This is the upright tower of a motorised toy, one on each side. It carries the drive shafts and is pinned to the base. Children also reuse it in other models.

Heights are from the lowest hole's centre.
- Holes every 8 mm from 0 to 64 mm, 4.9 mm across. Each mouth has a recess 6.2 mm wide and 0.8 mm deep for a pin's collar or lips.
- Standard section: 7.8 mm along the holes, 7.4 mm across.
- Pins of 4.8 mm hold it to the base at 0 and 16 mm, and hold the motor at 16 and 32 mm.
- Plastic cross axles, 4.8 mm over the tips, turn dry at 40 and 64 mm. The motor's output axle passes through at 24 mm.
- If the drive stalls, the upper axle pushes sideways with up to 57 N while the lower one holds against it.
- Indoor use, 100,000 a year.

The holes and the section are fixed, so what remains is where to take plastic away. I mould it in ABS, parted on the middle plane, with 1° of draft toward each face.

A solid bar would sink between the holes. Waisted pockets 2.9 mm deep from both faces leave a 2 mm web, side walls of 1.1 mm and a sleeve of 1.3 mm round each hole. These are close enough to cool together.

The weakest place is the hole at 40 mm. The stall load bends the tower there with 57 × 24 = 1,370 N mm. The section left beside hole and recesses has a modulus of about 46 mm³, so the stress is 30 MPa. ABS stands that for a short stall.

Both ends are round, so the beam is 64 + 7.4 = 71.4 mm long and can swing about its end hole beside a neighbour. It is the same from either face, so it cannot be fitted wrongly.

CAD program (FreeCAD, mm):

```python
"""Beam 9, drawn lying down: heights run along x from the lowest hole at the origin, and the holes run along z."""

import math
import FreeCAD as App
import Part
from FreeCAD import Vector

PITCH = 8
BEAM_W = 7.8
BEAM_H = 7.4
PIN_HOLE, RECESS, RECESS_FLOOR, RECESS_DEEP = 4.9, 6.2, 5.9, 0.8
POCKET_W, POCKET_DEEP, SLEEVE_D = 5.2, 2.9, 7.5
DRAFT = 1


def recess(x, y, z, turn):
    """The recess at a pin hole's mouth, which takes a pin's collar or lips."""
    return Part.makeCone(
        RECESS_FLOOR / 2,
        RECESS_FLOOR / 2 + 0.75 * (RECESS - RECESS_FLOOR),
        1.5 * RECESS_DEEP,
        Vector(x, y, turn * (z - RECESS_DEEP)),
        Vector(0, 0, turn),
    )


def pin_holes(places, length):
    """Pin holes along the z of each place and centred on it, with a recess at both mouths."""
    holes = []
    for x, y in places:
        holes.append(Part.makeCylinder(PIN_HOLE / 2, length + 1, Vector(x, y, -(length + 1) / 2)))
        holes += [recess(x, y, length / 2, turn) for turn in (1, -1)]
    return holes


def waist_outline(x, y, z, inset=0):
    """The outline of a waisted pocket centred between two holes, drawn in by inset."""
    side = POCKET_W / 2 - inset
    radius = SLEEVE_D / 2 + inset
    neck = PITCH / 2 - radius
    corner = PITCH / 2 - math.sqrt(radius**2 - side**2)
    a = Vector(x - corner, y - side, z)
    b = Vector(x + corner, y - side, z)
    c = Vector(x + corner, y + side, z)
    d = Vector(x - corner, y + side, z)
    return Part.Wire([
        Part.LineSegment(a, b).toShape(),
        Part.Arc(b, Vector(x + neck, y, z), c).toShape(),
        Part.LineSegment(c, d).toShape(),
        Part.Arc(d, Vector(x - neck, y, z), a).toShape(),
    ])


def waists(row, z, deep=POCKET_DEEP):
    """A waisted pocket between neighbouring holes of the row, down from z."""
    inset = deep * math.tan(math.radians(DRAFT))
    pockets = []
    for a, b in zip(row, row[1:]):
        x, y = (a[0] + b[0]) / 2, (a[1] + b[1]) / 2
        pockets.append(Part.makeLoft([waist_outline(x, y, z), waist_outline(x, y, z - deep, inset)], True))
    return pockets


def bar(row, z, width=BEAM_H):
    """The round-ended outline over a row of holes."""
    (x0, y0), (x1, y1) = row[0], row[-1]
    r = width / 2
    a = Vector(x0, y0 - r, z)
    b = Vector(x1, y1 - r, z)
    c = Vector(x1, y1 + r, z)
    d = Vector(x0, y0 + r, z)
    return Part.Wire([
        Part.LineSegment(a, b).toShape(),
        Part.Arc(b, Vector(x1 + r, y1, z), c).toShape(),
        Part.LineSegment(c, d).toShape(),
        Part.Arc(d, Vector(x0 - r, y0, z), a).toShape(),
    ])


def row_x(count, first=0):
    return [((first + k) * PITCH, 0) for k in range(count)]


def beam(row):
    top_width = BEAM_H - BEAM_W * math.tan(math.radians(DRAFT))
    half = Part.makeLoft([bar(row, 0), bar(row, BEAM_W / 2, top_width)], True, True)
    half = half.cut(waists(row, BEAM_W / 2))
    part = half.fuse(half.mirror(Vector(0, 0, 0), Vector(0, 0, 1))).removeSplitter()
    return part.cut(pin_holes(row, BEAM_W))


result = beam(row_x(9))
Part.show(result)
```
